Under the deck of an outdoor rover, a cross beam joins the two lower side rails, which are 25 mm square tubes of 6061 with their inner faces 570 mm apart, and carries the suspension's gear unit and the foot of a robot arm. Measured from the rover's centre line, M6 bolts come up through a 0.8 mm floor sheet at 25, 90 and 262 mm to either side, each with 0.5 mm of float, and clamp the feet that stand on the beam. At worst they pull upwards with 400 N each at 25 mm, 250 N at 90 and 275 N at 262; two interchangeable beams are needed a year.

The beam has to match the rails' height and weld to them, so I take the same 25 mm square 6061 tube, sawn square to 570 mm. Treated as simply supported, it bends by about 160 N m at the inner bolts. With a 2.5 mm wall, and the bolt holes taken off, that is about 150 MPa. A 1.2 mm wall would reach about 265 MPa, practically the alloy's yield, with nothing left for a jolt.

Tightening bolts through a hollow tube would crush it. Each hole is therefore 7 mm through the top wall, for the float, and 10.6 mm through the bottom wall. A 10 mm sleeve enters from below and bears under the top wall, so the clamping force bypasses the sides. The holes are drilled after welding, through one jig plate, because the heat moves the tubes. Both beams get all six holes and can't be mixed up.

CAD program (build123d, mm):

```python
"""Bearing member."""

from collections import namedtuple
from itertools import groupby
from build123d import *

Z = Vector(0, 0, 1)
BOTH = (1, -1)
PITCH = {3: 0.5, 4: 0.7, 5: 0.8, 6: 1, 8: 1.25, 12: 1, 16: 1.5}  # metric threads: coarse up to M8, fine at M12 and M16; this part has none
Bore = namedtuple("Bore", "at along d depth thread sink ream", defaults=(0, 0, False))
TRAY_W = 620
TUBE = 25
LOAD_WALL = 2.5
TUBE_CORNER = 0.4  # the radius that the tube is extruded with
BOLT_HOLE = 7
MEMBER_SLEEVE_HOLE = 10.6
MEMBER_LENGTH = TRAY_W - 2 * TUBE
ARM_BOLT_Y = 90
BLOCK_THICK = 16
OUTER_SEAT = 254
CROSS_BOLTS = (-25, 25)
DIFFERENTIAL_BOLTS = [*CROSS_BOLTS, *(s * (OUTER_SEAT + BLOCK_THICK / 2) for s in BOTH)]


def sleeved_holes(places):
    """Through a member; the lower wall is opened for the sleeve, which bears under the upper wall."""
    return [Bore((y, 0, -TUBE / 2), Z, d, depth) for d, depth in ((BOLT_HOLE, TUBE), (MEMBER_SLEEVE_HOLE, LOAD_WALL + 1)) for y in places]


BEARING_MEMBER_HOLES = sleeved_holes(DIFFERENTIAL_BOLTS + [s * ARM_BOLT_Y for s in BOTH])
CUT = Mode.SUBTRACT
BASE = (Align.CENTER, Align.CENTER, Align.MIN)


def drill(bores):
    """Drilled, tapped, reamed and countersunk holes."""
    for (d, depth, thread, sink, _), alike in groupby(bores, key=lambda b: b[2:]):
        core = d - PITCH[d] if thread else d
        mouths = [Plane(b.at, z_dir=b.along) for b in alike]
        with Locations(*mouths):
            Cylinder(core / 2, depth, align=BASE, mode=CUT)
            if thread:
                Cylinder(d / 2, thread, align=BASE, mode=CUT)
            if sink:
                Cone(sink / 2, 0, sink / 2, align=BASE, mode=CUT)
        with Locations(*(m.offset(depth) for m in mouths)):
            Cone(core / 2, 0, 0.3 * core, align=BASE, mode=CUT)


length = MEMBER_LENGTH
bores = BEARING_MEMBER_HOLES
mitred = False
wall = LOAD_WALL

with BuildPart() as tube:
    with BuildSketch(Plane.YZ):
        RectangleRounded(TUBE, TUBE, TUBE_CORNER)
        Rectangle(TUBE - 2 * wall, TUBE - 2 * wall, mode=CUT)
    extrude(amount=length / 2, both=True)
    if mitred:
        with BuildSketch():
            Trapezoid(length, TUBE, 45)
        extrude(amount=TUBE, both=True, mode=Mode.INTERSECT)
    drill(bores)

result = tube.part
```
